Job: guide and seal the rod of a 16 mm air cylinder, close its front end and carry the front bumper. Zero is the inner face of the retaining ring; plus is toward the piston.

- Rod: 7.94 mm, sliding at up to 500 mm/s, with 3 N sideways 36 mm out.
- Body: 18 mm mouth, narrowing at 30° to the axis to a 17 mm seat at +1.4. The front port opens from +3.4 to +7.6.
- Ring: its lugs close to 9.8 mm across; the body's face is at -2.5.
- Seals: U-cup 8 x 11 x 2.2, O-ring 15 x 1.
- Bumper: 14 mm across, 1.5 thick, its face at +6.5. A lip 0.6 high and 9.6 in bore holds it; above that the bore is 10.4.

It sees 10 bar (15 at proof) and stop blows of 0.7 kN, greased once. Make 20,000 a year.

The rod can run in the collar itself, which saves a bush. So it is turned from 6061-T6 and hard anodised, with bore, rim and grooves cut in one chucking to stay coaxial.

A boss 9.4 across and 2 high passes the ring's lugs and lengthens the guide. The lands either side of the U-cup groove are 2.7 and 2.1 mm long. The 3 N puts 3 × 36 / 4.9 = 22 N on the shorter one, or 1.3 MPa.

The O-ring groove is 15.4 across, so the 1 mm cord is squeezed to 0.8 in the seat. It ends at +2.9, clear of the port.

The flange stops 0.2 mm short of the body's cone, which gives the ring room to snap in. Past +3.8 the nose drops to 14 mm, and air flows round it.

The bumper snaps over a 10.2 mm bead. The hub ends at +5.9, 0.6 below the bumper's face, so metal doesn't land.

The model, in build123d:

```python
"""Collar. z = 0 is the flange's outer face, which bears on the ring.

RING_Z, SEAT_Z, COLLAR_Z and STOP_Z count from the body's face instead, which lies at z = -2.5.
"""

from math import radians, tan
from build123d import *

ROD_D = 8
CHAMFER = 0.3
LEAD_ANGLE = 30  # from the axis, on the cones of body and collar
LEAD_SLOPE = tan(radians(LEAD_ANGLE))
MOUTH_D = 18  # wider than the gasket on its collar
SEAT_D = 17  # the collar's seat in the body; wider than the free piston seal
SEAT_Z = 3.9  # the body's cone ends here; it leads the gasket in and stops the collar
SEAT_CONE_L = (MOUTH_D - SEAT_D) / 2 / LEAD_SLOPE
RING_Z, RING_T = 1.5, 1  # edge margin and thickness from DIN 472
BUMPER_D = 14
BUMPER_T = 1.5
BUMPER_PROUD = 0.6  # beyond its hub, so that no metal lands
BUMPER_LIP_T = 0.6
HUB_D, BEAD_D, BEAD_EDGE = 9.6, 10.2, 0.1  # on collar and piston alike
HUB_H = BUMPER_T - BUMPER_PROUD
COLLAR_Z = RING_Z + RING_T  # the flange's outer face bears on the ring
STOP_Z = 9  # the piston meets the front bumper here at full stroke
COLLAR_FIT = 0.1
FLANGE_D, COLLAR_D, COLLAR_L = MOUTH_D - COLLAR_FIT, SEAT_D - COLLAR_FIT, STOP_Z - BUMPER_PROUD - COLLAR_Z
COLLAR_PLAY = 0.2  # between the cones, so that the ring snaps in after anodising; air holds the collar on the ring
FLANGE_L = SEAT_Z - COLLAR_Z - COLLAR_PLAY + COLLAR_FIT / 2 / LEAD_SLOPE  # with its cone
COLLAR_RIM_L = 3.8
BOSS_D, BOSS_H, BOSS_EDGE = 9.4, 2, 0.2  # round the rod; the lugs of the closed ring pass it
NOSE_D, NOSE_Z = BUMPER_D, COLLAR_L - HUB_H  # the front bumper's seat; air from the front port passes round it
GASKET_GROOVE_D, GASKET_GROOVE_W, GASKET_GROOVE_Z = 15.4, 1.4, 1.5
ROD_GROOVE_D, ROD_GROOVE_W, ROD_GROOVE_Z = 11, 2.5, 1


def ring_sketch(corners):
    """Half a section through the bore's axis, from (radius, z) corners."""
    with BuildSketch(Plane.XZ) as section:
        Polygon(*corners, align=None)
    return section.sketch


def groove_sketch(inner_d, outer_d, z, width):
    return ring_sketch([(inner_d / 2, z), (outer_d / 2, z), (outer_d / 2, z + width), (inner_d / 2, z + width)])


def hub_sketch(bore_d, z):
    """Half the hub that holds a bumper on its seat at z: a neck for the lip, and a bead with a lead-in."""
    neck, bead, top = HUB_D / 2, BEAD_D / 2, z + HUB_H
    return ring_sketch([
        (bore_d / 2, z), (neck, z), (neck, z + BUMPER_LIP_T), (bead, z + BUMPER_LIP_T), (bead, top - BEAD_EDGE), (bead - BEAD_EDGE, top), (bore_d / 2, top)])


def circles(part, d, z):
    """The round edges about the axis that have this diameter, at this z."""
    return part.edges().filter_by(GeomType.CIRCLE).filter_by(lambda e: abs(2 * e.radius - d) < 1e-4 and abs(e.arc_center.Z - z) < 1e-4)


with BuildPart() as collar:
    revolve(ring_sketch([
        (ROD_D / 2, -BOSS_H), (BOSS_D / 2, -BOSS_H), (BOSS_D / 2, 0), (FLANGE_D / 2, 0),
        (FLANGE_D / 2, FLANGE_L - SEAT_CONE_L), (COLLAR_D / 2, FLANGE_L), (COLLAR_D / 2, COLLAR_RIM_L), (NOSE_D / 2, COLLAR_RIM_L),
        (NOSE_D / 2, NOSE_Z), (ROD_D / 2, NOSE_Z)]), Axis.Z)
    revolve(hub_sketch(ROD_D, NOSE_Z), Axis.Z)
    revolve(groove_sketch(GASKET_GROOVE_D, SEAT_D, GASKET_GROOVE_Z, GASKET_GROOVE_W), Axis.Z, mode=Mode.SUBTRACT)
    revolve(groove_sketch(ROD_D, ROD_GROOVE_D, ROD_GROOVE_Z, ROD_GROOVE_W), Axis.Z, mode=Mode.SUBTRACT)
    for d, z in ((COLLAR_D, COLLAR_RIM_L), (ROD_D, -BOSS_H), (ROD_D, COLLAR_L)):
        chamfer(circles(collar, d, z), CHAMFER)
    chamfer(circles(collar, BOSS_D, -BOSS_H), BOSS_EDGE)

result = collar.part
```
